A gripper's release lever must be locked while a bag hangs. This lug stands on a steel plate beside the lever, carries one end of its pivot, and holds the solenoid bolt that locks it. The pivot is a pressed-in 8 mm dowel pin, 16 mm above the plate. From the pivot, the bolt's axis lies 28 mm forward and 22 mm up, parallel to the pin. The bolt unit has an M14 × 1.5 thread, 8 mm long, and a 30 mm case that seats against the lug; its 8 mm bolt enters the lever, 0.5 mm away. A hand forcing the lever with 200 N loads the bolt with about 0.7 kN. A vent flap lies on the plate from 41 mm forward of the pivot and opens upward. One per machine makes 120 a year.

If pivot and bolt sat on separate brackets, their distance would depend on two welds and the bolt might miss its hole. One plate holds both. It is laser cut from S235 and welded upright on the base plate.

It is 8 mm thick, which takes the whole of the bolt unit's thread. The 0.7 kN acts in the plate's own plane, across a foot 48 mm long, so the stress is low.

Both holes have a 12 mm radius of metal round them: 8 mm of wall at the pin and 5 mm at the thread. The foot stops 36 mm forward of the pivot, which leaves 5 mm to the vent flap. The pin's hole is 7.98 mm, to grip the dowel. It is reamed in line with the lever's other lug, and the bolt's thread is tapped, after welding.

The model, in FreeCAD:

```python
"""Lock lug. One of the lever's two lugs, which also carries the bolt.

It is drawn lying flat, from the pivot's axis: x forward, y up, z toward the lever.
RELEASE_X, RELEASE_Z and BOLT_AT are measured from the gripper's upright axis and the plate's top.
"""

import math

import FreeCAD as App
import Part
from FreeCAD import Vector

DOWEL_D = 8
DOWEL_PRESS = 0.02
DOWEL_HOLE = DOWEL_D - DOWEL_PRESS
RELEASE_X = -150
RELEASE_Z = 16
RELEASE_T = 8
BOLT_AT = (-122, 38)
BOLT_THREAD = 14


def holes(d, places):
    """Through holes along z."""
    return [Part.makeCylinder(d / 2, RELEASE_T + 2, Vector(x, y, -1)) for x, y in places]


BOLT_HOLE = (BOLT_AT[0] - RELEASE_X, BOLT_AT[1] - RELEASE_Z)

bolt = Vector(BOLT_HOLE[0], BOLT_HOLE[1], 0)
back_low = Vector(-12, -RELEASE_Z, 0)
front_low = Vector(bolt.x + 8, -RELEASE_Z, 0)
# The round ends, radius 12, meet the front edge and the sloping top edge here
front_high = Vector(bolt.x + 8, bolt.y - math.sqrt(12**2 - 8**2), 0)
pivot_top = Vector(0, 12, 0)
slope = (bolt - pivot_top).normalize()
slope_end = bolt - slope * 12
pivot_back = Vector(-12, 0, 0)
pivot_mid = Vector(-12 * math.sqrt(0.5), 12 * math.sqrt(0.5), 0)

outline = Part.Wire([
    Part.LineSegment(back_low, front_low).toShape(),
    Part.LineSegment(front_low, front_high).toShape(),
    Part.Arc(front_high, bolt + Vector(0, 12, 0), slope_end).toShape(),
    Part.LineSegment(slope_end, pivot_top).toShape(),
    Part.Arc(pivot_top, pivot_mid, pivot_back).toShape(),
    Part.LineSegment(pivot_back, back_low).toShape(),
])
lug = Part.Face(outline).extrude(Vector(0, 0, RELEASE_T))
lug = lug.cut(holes(DOWEL_HOLE, [(0, 0)]))
lug = lug.cut(holes(BOLT_THREAD, [BOLT_HOLE]))

result = lug
Part.show(result)
```
